- Lower half of a spraying drone's hollow ring body. It carries four arms, the landing legs and the power board.
- Datum: body centre in the split plane; x to the nose, depth downward.
- Upper half: same outline (nose 306, tail −305, waist ±218 mm), 3.5 mm wall. Its rim leaves a 1.5 mm lip, 4.3 mm deep, to fit behind. It has 26 M4 inserts: ten along the rails, four round each arm.
- Arm root tubes: 40 mm, in the split plane at 45°, from radius 236 mm outward; a 6.3 mm hole underneath at 254 mm.
- Ferrules: an aluminium ring, 47 mm outside, 44 mm bore and 9 mm long, is bonded over both halves at the end of each arm stub, from radius 323 to 332 mm, and hoops them together.
- Openings: tank 182 × 298 mm at x = 11, corner radius 35 mm, but 73 mm at the front left, which keys the tank; battery 136 × 266 mm at x = −177, corner radius 48 mm.
- Leg sockets at (±174, ±192), seated at depth 30: pilot 36 × 7 mm, M4 screws on a 34 mm square.
- Board: M3 at (214 ± 46, ±42), depth 17.
- Load: 275 N upward on each arm at radius 840 mm.
- Spray and hosing down. 1,000 a year.

The arms set the structure. Where the shell ends, at radius 332 mm, the moment is 275 × 0.508 = 140 N m. Each tube therefore lies in eight ribs between radii 238 and 309 mm, which turns the moment into a couple of about 2.0 kN. The seats are moulded to 40.4 mm, for a 0.2 mm glue line, and a 6 mm peg clocks each tube.

Glass-filled nylon gives the stiffness, and injection moulding forms ribs, bosses and wells in one piece at this volume. Walls are 3.5 mm with 1.5° of draft; the arm ribs have 0.5° and the screw bosses 1°.

A 4 mm tongue, 1.7 mm thick at its root, goes behind the upper lip with a 0.3 mm gap for glue. The screw holes are 5.5 mm, so that small differences in shrinkage don't matter. Each leg gets a 64 mm pad with a blind pocket, which keeps water out. Eight 4 mm drains in the belly let out what does get in.

The part in FreeCAD (millimetres):

```python
"""Lower shell, drawn belly up: z is the depth below the split plane, and +y is the drone's right."""

import math

import FreeCAD as App
import Part
from FreeCAD import Vector


def turned(vector, degrees):
    """A vector turned about z."""
    return App.Rotation(Vector(0, 0, 1), degrees).multVec(vector)


ARM_Z = 420  # the arms' axes, and the body's parting, above the ground
ARM_ANGLES = (45, 135, 225, 315)
STUB_END, STUB_D = 332, 47
HALF_DEPTH = 30
WALL = 3.5
DRAFT = 1.5
FLANK = [(0, 218, 0, 26, 0.8), (172, 234, 7, 27, 0.8)]
NOSE = [(306, 0, 90, 11, 2.0), (306, 104, 90, 11, 2.0), (293, 143, 139, 10, 2.0), (252, 180, 137, 12, 1.6)]
TAIL = [(305, 0, 90, 13, 1.8), (303, 80, 93, 13, 1.8), (283, 153, 124, 14, 1.6), (254, 182, 137, 14, 1.4)]
STUB_ROLL = 21.5
BATTERY_X, BATTERY_OPENING = -177, (136, 266, 48)  # length, width, corner radius
TANK_X, TANK_OPENING = 11, (182, 298, 35, 73)  # 3 mm of room round the tank; the front corner toward -y is rounder, and keys it
OPENING_EDGE = 4
OPENING_COVE = 2  # inside, where the openings' walls meet deck and belly
LAP, LAP_LIP, LAP_GAP, LAP_LEAN = 4, 1.5, 0.3, 0.45  # the lower shell's tongue is bonded behind the upper's lip, all round and round both openings
LAP_END = 32  # it stops so far beside each arm's axis
SADDLES, WIDE_SADDLES = (238, 246, 254, 264, 277), (287, 299, 309)  # ribs that carry a stub tube: between two webs, and across the stub's root
SADDLE_RIB, SADDLE_WEB, SADDLE_WIDTH, SADDLE_SEAT = 2.1, 21, 84, 40.4  # thickness, side of the webs, width of the wide ones, bore with its glue line
STUB_LAND = 318  # the stub is solid round its tube from here on
STUB_PEG = (6, 17.5, SADDLES[2])  # a peg in the lower shell clocks the tube: diameter, level of its tip, place
STUB_SCREW_SIDE, STUB_SCREWS = 29, ((SADDLES[0], 1), (SADDLES[2], -1), (WIDE_SADDLES[0], 1), (WIDE_SADDLES[0], -1))  # 1 is toward the flank
FERRULE, FERRULE_PLAY = (STUB_D, 44, 9), 0.2  # it hoops the two shells where the arm prises them apart: diameter, bore, length
RAIL_SCREWS = [(x, s * y) for x, y in ((-279, 72), (-118, 194), (0, 188), (118, 194), (284, 72)) for s in (1, -1)]
ROOT_SCREWS = [(a, r, side * (-1) ** k) for k, a in enumerate(ARM_ANGLES) for r, side in STUB_SCREWS]
SHELL_SCREWS = RAIL_SCREWS + [tuple(turned(Vector(r, side * STUB_SCREW_SIDE, 0), a))[:2] for a, r, side in ROOT_SCREWS]
SCREW_HOLE = 5.5
SCREW_FLOOR = 3
SCREW_WELL = 10.5
DRAINS, DRAIN_D = [(x, s * y) for x, y in ((-279, 30), (0, 170), (140, 35), (289, 35)) for s in (1, -1)], 4  # in the belly at tail, flanks and both ends of the board's bay
INSERT_M3, INSERT_M4 = (4, 6), (5, 8)  # hole, length
FLOOR_RIBS, FLOOR_RIB = (-70, 0, 70), (140, 2.2, 6)  # under the board: length, thickness, height
STUB_TUBE_FROM = 236
SKID_Y, SKID_LEAN = 310, 18
FOOT_D = 28
SKID_Z = FOOT_D / 2
LEG_X = 174
SOCKET_Z = 378  # where the leg crosses the socket's axis
SOCKET_Y = SKID_Y - (SOCKET_Z - SKID_Z) * math.tan(math.radians(SKID_LEAN))
SOCKET_BOSS = (36, 7, 20)
SOCKET_SQUARE = 34
SOCKET_HOLES = [(sx * SOCKET_SQUARE / 2, sy * SOCKET_SQUARE / 2) for sx in (1, -1) for sy in (1, -1)]
LEG_POCKET = (SOCKET_BOSS[0] + 0.5, SOCKET_BOSS[1] + 0.3)
LEG_PAD_D = 64
LEGS = [(sx * LEG_X, sy * SOCKET_Y) for sy in (-1, 1) for sx in (-1, 1)]
BOARD_X = 214
BOARD_Z = 403
BOARD_HOLES = [(sx * 46, sy * 42) for sx in (1, -1) for sy in (1, -1)]


def lean(degrees):
    return math.tan(math.radians(degrees))


def placed(shape, places):
    """Copies of a shape, moved to each place."""
    return [shape.translated(Vector(*place)) for place in places]


def at_arms(shape):
    """Copies of a shape drawn along x, turned to each arm."""
    return [shape.rotated(Vector(0, 0, 0), Vector(0, 0, 1), angle) for angle in ARM_ANGLES]


def post(d, height, draft=0.5):
    """A round feature standing on z = 0 (hanging, if height is negative) that widens away from there."""
    return Part.makeCone(d / 2, d / 2 + abs(height) * lean(draft), abs(height), Vector(0, 0, 0), Vector(0, 0, height))


def oblong(z, length, width, radius, key=None):
    """The outline of a rounded oblong; a key is the radius of its corner toward +x and -y."""
    arcs = []
    for k, (sx, sy) in enumerate(((1, 1), (-1, 1), (-1, -1), (1, -1))):
        r = key if key and k == 3 else radius
        centre = Vector(sx * (length / 2 - r), sy * (width / 2 - r), z)
        arcs.append(Part.makeCircle(r, centre, Vector(0, 0, 1), 90 * k, 90 * k + 90))
    sides = [Part.makeLine(a.Vertexes[-1].Point, b.Vertexes[0].Point) for a, b in zip(arcs, arcs[1:] + arcs[:1])]
    return Part.Wire([edge for pair in zip(arcs, sides) for edge in pair])


def grown(size, by):
    return (size[0] + 2 * by, size[1] + 2 * by, *(radius + by for radius in size[2:]))


def pad(size, z, height, draft):
    """A rounded oblong standing on z that widens upward."""
    return Part.makeLoft([oblong(z, *size), oblong(z + height, *grown(size, height * lean(draft)))], True, True)


def stub_cylinder(radius, start, end):
    """A cylinder round the axis of a stub, which runs along x."""
    return Part.makeCylinder(radius, end - start, Vector(0, 0, start)).rotated(Vector(0, 0, 0), Vector(0, 1, 0), 90)


def rolled_edge(rows, inward, inset):
    """Control nets of the body's rolled edge, from a centre line out to the end of the stub at 45 degrees."""
    tip = turned(Vector(STUB_END, -inward * (STUB_D / 2 + inset / 3), 0), 45)
    stations = []
    for x, y, heading, roll, full in [*rows, (tip.x, tip.y, 45, STUB_ROLL, 0.7)]:
        way, normal = (turned(Vector(1, 0, 0), heading + a) for a in (0, 90 * inward))
        stations.append((Vector(x, y, 0) + normal * inset, Vector(x, y, 0) + normal * roll, way, full))
    nets = []
    for a, b in zip(stations, stations[1:]):
        reach = 1 / (3 * math.cos(a[2].getAngle(b[2]) / 4) ** 2)
        outer, inner = [
            [p, p + a[2] * (reach * (q - p).Length), q - b[2] * (reach * (q - p).Length), q] for p, q in zip(a[:2], b[:2])
        ]
        end = STUB_D / 2 + inset / 3 if b is stations[-1] else HALF_DEPTH
        heights = [h - inset for h in (HALF_DEPTH, HALF_DEPTH, end + (HALF_DEPTH - end) / 3, end)]
        points = []
        for o, i, h in zip(outer, inner, heights):
            up = Vector(0, 0, h)
            points.append([o, o + (i - o).normalize() * (h * lean(DRAFT)) + up, i + up])
        nets.append((points, [[1, w, 1] for w in (a[3], a[3], b[3], b[3])]))
    return nets


def bezier_face(net, weights=None):
    surface = Part.BezierSurface()
    surface.increase(len(net) - 1, len(net[0]) - 1)
    for u, row in enumerate(net):
        for v, pole in enumerate(row):
            surface.setPole(u + 1, v + 1, pole, float(weights[u][v]) if weights else 1.0)
    return surface.toShape()


def bezier_edge(poles, weights=None):
    curve = Part.BezierCurve()
    curve.setPoles(poles)
    for k, weight in enumerate(weights or []):
        curve.setWeight(k + 1, float(weight))
    return curve.toShape()


def flat_face(edges):
    return Part.Face(Part.Wire(Part.sortEdges(edges)[0]))


def half_skin(inset=0):
    """Half of the ring with its four stubs, solid, standing on the parting plane."""
    faces, deck, rim = [], [], []
    for sx, end in ((1, NOSE), (-1, TAIL)):
        for sy in (1, -1):
            tips = []
            for rows, inward in ((FLANK, -1), (end, 1)):
                for points, weights in rolled_edge(rows, inward, inset):
                    net = [[Vector(sx * p.x, sy * p.y, p.z) for p in row] for row in points]
                    faces.append(bezier_face(net, weights))
                    rim.append(bezier_edge([row[0] for row in net]))
                    deck.append(bezier_edge([row[2] for row in net]))
                deck.pop()
                tips.append((net, weights[-1]))
            (left, weights), (right, _) = tips
            faces.append(bezier_face([[a[2], b[2]] for a, b in zip(left, right)]))  # the stub's back
            deck.append(Part.makeLine(left[0][2], right[0][2]))
            rim.append(Part.makeLine(left[-1][0], right[-1][0]))
            arches = [bezier_edge(net[-1], weights) for net in (left, right)]
            faces.append(flat_face([rim[-1], *arches, Part.makeLine(left[-1][2], right[-1][2])]))
    skin = Part.makeCompound([*faces, flat_face(deck), flat_face(rim)])
    skin.sewShape()
    solid = Part.Solid(skin.Shells[0])
    if not solid.isValid():
        solid.fix(1e-7, 1e-7, 1e-3)
    return solid


OPENINGS = ((BATTERY_X, BATTERY_OPENING), (TANK_X, TANK_OPENING))


def opened(skin, inset, radius):
    """A skin less the openings, rounded where their walls meet its flat face."""
    body = skin.cut([pad(grown(size, inset), -1, HALF_DEPTH + 2, DRAFT).translated(Vector(x, 0, 0)) for x, size in OPENINGS])
    flat = max(body.Faces, key=lambda f: (round(f.CenterOfMass.z, 3), f.Area))
    inner_wires = sorted(flat.Wires, key=lambda w: w.BoundBox.DiagonalLength)[:-1]
    return body.makeFillet(radius, [e for wire in inner_wires for e in wire.Edges])


def ring_slab(low, high, height):
    """The ring's plan from the parting up to a height, set in from all its walls by low at the one and high at the other."""
    outlines = []
    for z, inset in ((0, low), (height, high)):
        plan = min(half_skin(inset).Faces, key=lambda f: f.CenterOfMass.z)
        outlines.append(plan.OuterWire.translated(Vector(0, 0, z)))
    slab = Part.makeLoft(outlines, True, True)
    draft = math.degrees(math.atan((high - low) / height))
    return slab.cut([pad(grown(size, low), 0, height, draft).translated(Vector(x, 0, 0)) for x, size in OPENINGS])


def lap(outer, inner, height, end):
    band = ring_slab(outer, outer + LAP_LEAN, height).cut(ring_slab(inner, inner - 0.1, height))
    return band.cut(at_arms(pad((100, 2 * end, 1), 0, height, 3).translated(Vector(STUB_END, 0, 0))))


def shell_tongue():
    return lap(LAP_LIP + LAP_GAP, WALL, LAP, LAP_END).mirror(Vector(0, 0, 0), Vector(0, 0, 1))


def on_face(places, depth=0):
    """Places on a shell's flat face, or at a depth below it."""
    return [(x, y, HALF_DEPTH - depth) for x, y in places]


def insert_hole(size):
    return Part.makeCylinder(size[0] / 2, size[1] + 1.5, Vector(0, 0, 0), Vector(0, 0, -1))


def insert_boss(size):
    height = size[1] + 4
    return post(size[0] + 4.6, height, 1).translated(Vector(0, 0, -height))


def plain_outside():
    half = opened(half_skin(), 0, OPENING_EDGE)
    r, start = (FERRULE[1] - FERRULE_PLAY) / 2, STUB_END - FERRULE[2]
    ferrule_seat = stub_cylinder(STUB_D, start, STUB_END + 1).cut(stub_cylinder(r, start, STUB_END + 1))
    return half.cut(at_arms(ferrule_seat))


def rib(length, width):
    return pad((length, width, 0.7), 0, HALF_DEPTH, 0.5)


def cradle():
    """The ribs round one stub tube, which runs along x."""
    first, last = SADDLES[0], WIDE_SADDLES[0]
    ribs = placed(rib(last - first + 2, SADDLE_RIB), [((first + last) / 2 - 1, s * SADDLE_WEB, 0) for s in (1, -1)])
    for places, width in ((SADDLES, 2 * SADDLE_WEB + 1), (WIDE_SADDLES, SADDLE_WIDTH)):
        ribs += placed(rib(SADDLE_RIB, width), [(x, 0, 0) for x in places])
    return ribs[0].fuse(ribs[1:]).removeSplitter()


def plain_room(skin):
    """The hollow of a shell, with the cradles of the stub tubes."""
    room = opened(skin, WALL, OPENING_COVE)
    squares = []
    for z in (0, HALF_DEPTH):
        corner = (STUB_LAND - z * lean(1)) / math.cos(math.radians(45))
        points = [Vector(corner, 0, z), Vector(0, corner, z), Vector(-corner, 0, z), Vector(0, -corner, z)]
        squares.append(Part.makePolygon(points + points[:1]))
    room = room.common(Part.makeLoft(squares, True, True))
    return room.cut(at_arms(cradle()))


def stub_seats():
    return at_arms(stub_cylinder(SADDLE_SEAT / 2, STUB_TUBE_FROM - 2, STUB_END + 2))


def leg_screws():
    return [(x + dx, y + dy) for x, y in LEGS for dx, dy in SOCKET_HOLES]


def lower_outside():
    shell = plain_outside()
    shell = shell.fuse(placed(post(LEG_PAD_D, -20, 3), on_face(LEGS))).removeSplitter()
    shell = shell.cut(placed(post(*LEG_POCKET), on_face(LEGS, LEG_POCKET[1])))
    shell = shell.cut(placed(insert_hole(INSERT_M4), on_face(leg_screws())))
    shell = shell.cut(placed(Part.makeCylinder(SCREW_HOLE / 2, SCREW_FLOOR), [(x, y, 0) for x, y in SHELL_SCREWS]))
    shell = shell.cut(placed(post(SCREW_WELL, HALF_DEPTH, 1), [(x, y, SCREW_FLOOR) for x, y in SHELL_SCREWS]))
    return shell.cut(placed(post(DRAIN_D, WALL), on_face(DRAINS, WALL)))


def lower_room():
    floor, board, (length, thick, high), (peg, level, place) = HALF_DEPTH - WALL, ARM_Z - BOARD_Z, FLOOR_RIB, STUB_PEG
    hollow = half_skin(WALL).fuse(placed(post(LEG_PAD_D - 2 * WALL, -14, 3), on_face(LEGS, WALL))).removeSplitter()
    room = plain_room(hollow)
    room = room.cut(placed(post(LEG_POCKET[0] + 6, LEG_POCKET[1] + WALL, 1), on_face(LEGS, LEG_POCKET[1] + WALL)))
    room = room.cut(placed(insert_boss(INSERT_M4), on_face(leg_screws())))
    room = room.cut(placed(post(SCREW_WELL + 5, HALF_DEPTH, 1), [(x, y, 0) for x, y in SHELL_SCREWS]))
    room = room.cut(placed(pad((length, thick, 1), floor - high, high + 1, 1), [(BOARD_X, y, 0) for y in FLOOR_RIBS]))
    board_places = [(BOARD_X + x, y, board) for x, y in BOARD_HOLES]
    room = room.cut(placed(post(INSERT_M3[0] + 4.6, HALF_DEPTH - board, 1), board_places))
    room = room.fuse(placed(Part.makeCylinder(INSERT_M3[0] / 2, floor - board), board_places))
    room = room.fuse(stub_seats())
    return room.cut(at_arms(post(peg, HALF_DEPTH - level).translated(Vector(place, 0, level))))


shell = lower_outside().cut(lower_room())

result = shell.fuse(shell_tongue()).removeSplitter()
Part.show(result)
```
